A plastic track sprocket is clamped against its metal hub by six M3 screws that pass right through it. We want a cap on the outside that takes the screw heads and closes the bore. Two per crawler make 24 a year; it works in water and grit.

Measure from the sprocket's outer boss face, outward positive. The boss is 44 mm across with a 20 mm bore, and the screw holes are 3.4 mm on a 33 mm circle. Inside the bore the shaft's end screw has a 7.6 mm head that reaches up to -1.8 mm, on a 12 mm washer whose top is at -4 mm. The joint passes 5 N m at peak, about 50 N a screw.

Six screw heads straight on plastic would bear on about 100 mm² and sink in with time. A 42 mm disc spreads the same clamping over about 1,000 mm², so the screws stay tight.

It is a turned part in 6061, with the six 3.4 mm holes drilled afterwards. The disc is 4 mm thick under the heads. A 19.94 mm spigot, 2.5 mm long, centres it in the sprocket's bore; turning the cap then brings the holes into line. The spigot would meet the shaft's end screw, so it is hollowed to 12 mm diameter, 4 mm deep. The middle stands 1 mm proud outside, which leaves 3.5 mm of metal over that recess. The outer edge is chamfered 0.8 mm.

The part in build123d (millimetres):

```python
"""Hub cap."""

from math import atan2, cos, degrees, radians, sin
from build123d import *

LEAD = 0.4
CAP_D = 42
CAP_T = 4
CAP_CIRCLE = 16.5
PILOT_D = 20
CLEARANCE = {2: 2.4, 2.5: 2.9, 3: 3.4, 4: 4.5}


def polar(radius, angle, origin=(0, 0)):
    return origin[0] + radius * cos(radians(angle)), origin[1] + radius * sin(radians(angle))


def ring(radius, count, start=0):
    return [polar(radius, start + 360 * k / count) for k in range(count)]


def bearing_of(a, b):
    return degrees(atan2(b[1] - a[1], b[0] - a[0]))


def side_plane(z, way=1):
    """A plane at height z that faces +Z (or, with way -1, -Z), with its x along X."""
    return Plane((0, 0, z), (1, 0, 0), (0, 0, way))


def chamfered(section):
    """The points of a section whose corners are (r, z) or (r, z, chamfer)."""
    points = []
    for a, p, b in zip(section[-1:] + section, section, section[1:] + section[:1]):
        points += [polar(p[2], bearing_of(p, q), p) for q in (a, b)] if len(p) > 2 else [p]
    return points


def turned(section):
    """A half section on XZ, to revolve about Z."""
    with BuildSketch(Plane.XZ) as sketch:
        Polygon(*chamfered(list(section)), align=None)
    return sketch.sketch


def bore(face, spots, *steps, lead=0.0, point=False):
    """Stepped holes (diameter, depth) into a face, with a lead-in and, if drilled blind, the drill's point."""
    section, top = [(0, 0)], 0
    for d, depth in steps:
        section += [(d / 2 + lead, 0), (d / 2, -lead)] if lead and not top else [(d / 2, -top)]
        section.append((d / 2, -depth))
        top = depth
    with BuildPart() as tool:
        revolve(turned([*section, (0, -top - point * 0.3 * steps[-1][0])]), Axis.Z)
    with Locations(*[Location(face) * Pos(*spot) for spot in spots]):
        add(tool.part, mode=Mode.SUBTRACT)


HUB_CAP = [(0, 1.5), (6, 1.5), (6, -2.5), (PILOT_D / 2 - 0.03, -2.5, LEAD), (PILOT_D / 2 - 0.03, 0), (CAP_D / 2, 0), (CAP_D / 2, CAP_T, 0.8), (11.5, CAP_T), (10.5, CAP_T + 1), (0, CAP_T + 1)]

with BuildPart() as cap:
    revolve(turned(HUB_CAP), Axis.Z)
    bore(side_plane(CAP_T), ring(CAP_CIRCLE, 6), (CLEARANCE[3], CAP_T))

result = cap.part
```
